An air drive's outward stroke ends when a piston meets this screw in the cylinder's cap. It is set from outside, so that the valve's ball lines up. Distances are from the cap's joint face, outward positive.

- Cap, aluminium: 10 mm bore from -3 to 5.5 mm, then M6 to 16 mm. A washer and lock nut follow, up to 22.8 mm.
- Piston, die-cast aluminium with 160 MPa yield: its flat centre must stop at -7.2 mm, adjustable by 1.05 mm either way.
- Thrust: both pistons at 10 bar, 7.6 kN, at up to 400,000 changeovers.
- Air at 10 bar mustn't leak past. An O-ring of 7.5 mm bore and 1.5 mm cord is available.
- The screw mustn't come out of the cap, even when someone turns it too far under pressure.
- Nothing may reach beyond 39 mm.
- Plant surroundings, outdoors, up to 60 °C.
- 5,000 a year.

An M6 end alone would press the piston with 7,600 / 28 mm² = 270 MPa, and its aluminium yields at 160. So the inner end is a plain cylinder of 9.94 mm, which brings this down to 98 MPa.

That thick end does two more jobs. It carries the O-ring in a groove that leaves 1.2 mm for the 1.5 mm cord, a squeeze of 20%. And since it can't pass the M6 thread, the screw goes in from inside and can't be turned out.

The M6 thread sees 7,600 / 20.1 mm² = 378 MPa. I take 17-4PH, aged to about 1,000 MPa yield, which also resists weather. The screw is turned from bar.

It is 35 mm long. With the inner end at -7.2 mm the outer one stands at 27.8, so 5 mm shows beyond the nut. A 3 mm hexagon socket in that end holds the screw while the nut is tightened. The hole is drilled 1 mm deeper than the hexagon, for the chips.

The model, in OpenSCAD:

```openscad
// Stop screw. Z runs outward from its inner end, which stands at -7.2 mm from the cap's joint face.

$fn = 96;
eps = 0.01;

POINT = 140;  // drill point
M6 = 6;
MOUTH = 0.3;
PLAY = 0.1;
RUN = 0.06;
GROOVE = [1.2, 2];  // 1.5 O-ring cord: depth from the bore, width
STOP_L = 35;
STOP_KEY = 3;
KEY_DEPTH = 3.5;
CHIP_ROOM = 1;
PLUNGER_D = 10;
PLUNGER_L = 9.5;
STOP_SEAL_Z = 6.8;

SCREW_OUTLINE = [
    [M6 - 1.4, STOP_L],
    [M6, STOP_L - 0.7],
    [M6, PLUNGER_L + 0.7],
    [PLUNGER_D - RUN, PLUNGER_L - 1],
    [PLUNGER_D - RUN, 0]
];

// A solid of revolution about Z through [diameter, z].
module turned(corners) {
    rotate_extrude()
        polygon([for (c = corners) [c[0] / 2, c[1]]]);
}

module ring(bore, outside, height, z = 0) {
    turned([[bore, z], [outside, z], [outside, z + height], [bore, z + height]]);
}

function drill_end(d, depth, point = POINT) =
    [[d, -depth], [0, -depth - d / 2 / tan(point / 2)]];

module hexagon(flats, height) {
    cylinder(d = flats / cos(30), h = height, $fn = 6);
}

module key_socket(key) {
    bore = key + PLAY;
    translate([0, 0, -KEY_DEPTH])
        hexagon(key, KEY_DEPTH + eps);
    turned(concat(
        [[0, eps], [bore + 2 * MOUTH, eps], [bore + 2 * MOUTH, 0], [bore, -MOUTH]],
        drill_end(bore, KEY_DEPTH + CHIP_ROOM)
    ));
}

difference() {
    turned(concat([[0, STOP_L]], SCREW_OUTLINE, [[0, 0]]));
    ring(PLUNGER_D - 2 * GROOVE[0], PLUNGER_D, GROOVE[1], STOP_SEAL_Z - GROOVE[1] / 2);
    translate([0, 0, STOP_L])
        key_socket(STOP_KEY);
}
```
